A crossbar joins the two sliding screws of a toy's lift so that they move as one. It is built from two identical layers glued face to face, and this is one layer. The datum is the middle of the screws' common axis.

- Side bars: 3 mm thick, inner faces 40.5 mm to each side, with mortises 6.1 mm wide that run from 5 to 12 mm above the axis.
- Screws: M3×30 along the axis, heads inward, 5.5 mm across flats and 2 mm high, undersides 27.3 mm from the middle. A nut outside each bar clamps it to the crossbar, and the screws must not spin.
- A 3 mm wide spring catch rises in the middle and needs a square edge on the axis.
- The floor is 8 mm below the axis. The crossbar leans 27° from upright when open and 72° when folded.
- A hand puts 50 N on either screw.
- Make 200 a year.

Both screws have to lie inside the crossbar, and a laser can only cut through a sheet. So the slots go right through both 3 mm plywood layers. Together these are 6 mm thick, and the corners of a screw's head stand about 0.2 mm proud on each face.

The T-slots have a 3.1 mm stem for the shank and a pocket 5.6 mm high for the head. The pocket's sides hold the flats, and its shoulder, 27.3 mm out, takes the pull of the nut. The pocket is 3 mm long for a 2 mm head.

The body is 81 mm long, to fit between the bars, and runs from 12 mm above the axis to 6.5 mm below. At 27° of lean that leaves 0.85 mm over the floor. Tenons 7 mm high enter the bars, with 0.4 mm lead-ins.

A notch 6 mm wide clears the catch by 1.5 mm each side and ends on the axis, where the catch bears. Above it 12 mm of wood remains.

The part in CadQuery (millimetres):

```python
"""Knob tie. One of two plies. The screws lie along x, and the catch meets the notch's floor."""

import cadquery as cq

PLY = 3  # set to the measured sheet for each batch: notches, tenons and layers follow it
FIT = 0.1  # glue room of a finger or tab in its notch
PLAY = 0.2  # between plies that turn on each other
LAYER = PLY + PLAY
PIN = 3
LEAD = 0.4  # lead-in on tenons
BOX = 100  # the body is a cube
INSIDE = BOX - 2 * PLY
KNOB_PLAY = 0.4  # the knobs run clear of the walls
TIE_BELOW, TIE_ABOVE, TIE_TENON, TIE_NOTCH = 6.5, 12, 7, 6  # along the bars from the screws' axis, and the notch's width from side to side
SCREW_LONG = 30
SCREW_SPARE = 1.5  # beyond a knob's nut
FLATS, NUT_HIGH = 5.5, 2.4
WALL_X = INSIDE / 2
OUTER_RINGS = 2
HUB_CLEAR = 0.7  # between the wall and the outer rings, which are glued on a rising bar
RISING_X = WALL_X - HUB_CLEAR - (OUTER_RINGS + 1) * PLY  # bars that rise toward the rear
FALLING_X = RISING_X + LAYER  # bars that fall toward the rear
KNOB_X = WALL_X + PLY + KNOB_PLAY
KNOB_HEAD_X = KNOB_X + PLY + NUT_HIGH + SCREW_SPARE - SCREW_LONG

tenons = (
    cq.Workplane("XY")
    .center(0, TIE_ABOVE - TIE_TENON / 2)
    .rect(2 * (FALLING_X + PLY), TIE_TENON)
    .extrude(PLY)
    .edges("|Z")
    .chamfer(LEAD)
)

slot_x = (KNOB_HEAD_X + FALLING_X) / 2
nut_x = KNOB_HEAD_X - PLY / 2

result = (
    cq.Workplane("XY")
    .pushPoints([(0, (TIE_ABOVE - TIE_BELOW) / 2)])
    .rect(2 * FALLING_X, TIE_ABOVE + TIE_BELOW)
    .extrude(PLY)
    .union(tenons)
    .pushPoints([(-slot_x, 0), (slot_x, 0)])
    .rect(FALLING_X - KNOB_HEAD_X, PIN + FIT)
    .cutBlind(PLY)
    .pushPoints([(-nut_x, 0), (nut_x, 0)])
    .rect(PLY, FLATS + FIT)
    .cutBlind(PLY)
    .pushPoints([(0, -TIE_BELOW / 2)])
    .rect(TIE_NOTCH, TIE_BELOW)
    .cutBlind(PLY)
)
```
